- A small crosspiece that a thumbscrew raises to tighten a rubber band round a digit. Part of a hand exoskeleton.
- Datum: the screw's axis, upright.
- On the axis sits a brass nut with a knurled seat 6.55 mm in diameter and 2.5 mm long. It enters from below, and its 8.5 mm flange stays underneath.
- The band is 10 mm wide and 1 mm thick. Its two legs come up 6.2 mm either side of the axis, then turn inward over the top to hook on the nut.
- The band is already hooked on when its legs are put in place, so they must enter from the sides.
- Pull: up to 7 N a leg.
- 50 a year; touched by hands, indoors.

The legs can't be threaded end-on, so each slot opens to the side. It is 11 mm long and 1.35 mm wide for the 10 x 1 mm band, with a 3 mm gap through the outer edge. The soft band is folded to pass the gap, then spreads out behind it and stays in.

The plate is 16 x 15 mm and 2.5 mm thick, the length of the nut's seat. Two legs of 7 N bend it across the bore, where 8.5 mm of width is left: 7 N × 5.55 mm gives about 4.4 MPa, easy for PA12. The band's pull also presses the plate down on the nut's flange, so the press fit only has to stop the nut turning.

Where the band turns over the slot's inner edge, the edge is bevelled by 0.6 mm so it won't cut the rubber. The part is sintered, and the bore is reamed to 6.5 mm.

CAD program (OpenSCAD, mm):

```openscad
// Bridge.

$fn = 96;

LEAD_IN = 0.3;
BAND_T = 1;
BAND_NECK = 6.2;
BAND_SLOT = 11;
GUIDE_GAP = 3;
BRIDGE_W = 16;
BRIDGE_L = 15;
BRIDGE_T = 2.5;
BUSH_D = 6.5;

CORNER_R = 2.2;
EDGE_R = 0.5;
eps = 0.01;

// An upright post with its top edge rounded.
module rounded_post(r, h, fillet) {
    rotate_extrude()
        polygon(concat(
            [[0, 0], [r, 0]],
            [for (a = [0 : 5 : 90])
                [r - fillet + fillet * cos(a), h - fillet + fillet * sin(a)]],
            [[0, h]]
        ));
}

module plate() {
    hull()
        for (x = [-1, 1], y = [-1, 1])
            translate([x * (BRIDGE_W / 2 - CORNER_R), y * (BRIDGE_L / 2 - CORNER_R), 0])
                rounded_post(CORNER_R, BRIDGE_T, EDGE_R);
}

module band_slot() {
    inner = BAND_NECK - BAND_T / 2 - 0.15;
    outer = BAND_NECK + BAND_T / 2 + 0.2;
    rotate([90, 0, 0])
        linear_extrude(height = BAND_SLOT, center = true)
            polygon([
                [inner, -eps],
                [outer, -eps],
                [outer, BRIDGE_T + eps],
                [inner - 0.6 - eps, BRIDGE_T + eps],
                [inner, BRIDGE_T - 0.6]
            ]);
}

module guide_gap() {
    translate([BAND_NECK, -GUIDE_GAP / 2, -eps])
        cube([BRIDGE_W - 2 * BAND_NECK, GUIDE_GAP, BRIDGE_T + 2 * eps]);
}

// A hole up from z = 0, with a lead-in.
module bush_hole(d, depth, lead = LEAD_IN) {
    rotate_extrude()
        polygon([
            [0, -eps],
            [d / 2 + lead + eps, -eps],
            [d / 2, lead],
            [d / 2, depth + eps],
            [0, depth + eps]
        ]);
}

difference() {
    plate();
    for (side = [0, 1])
        mirror([side, 0, 0]) {
            band_slot();
            guide_gap();
        }
    bush_hole(BUSH_D, BRIDGE_T);
}
```
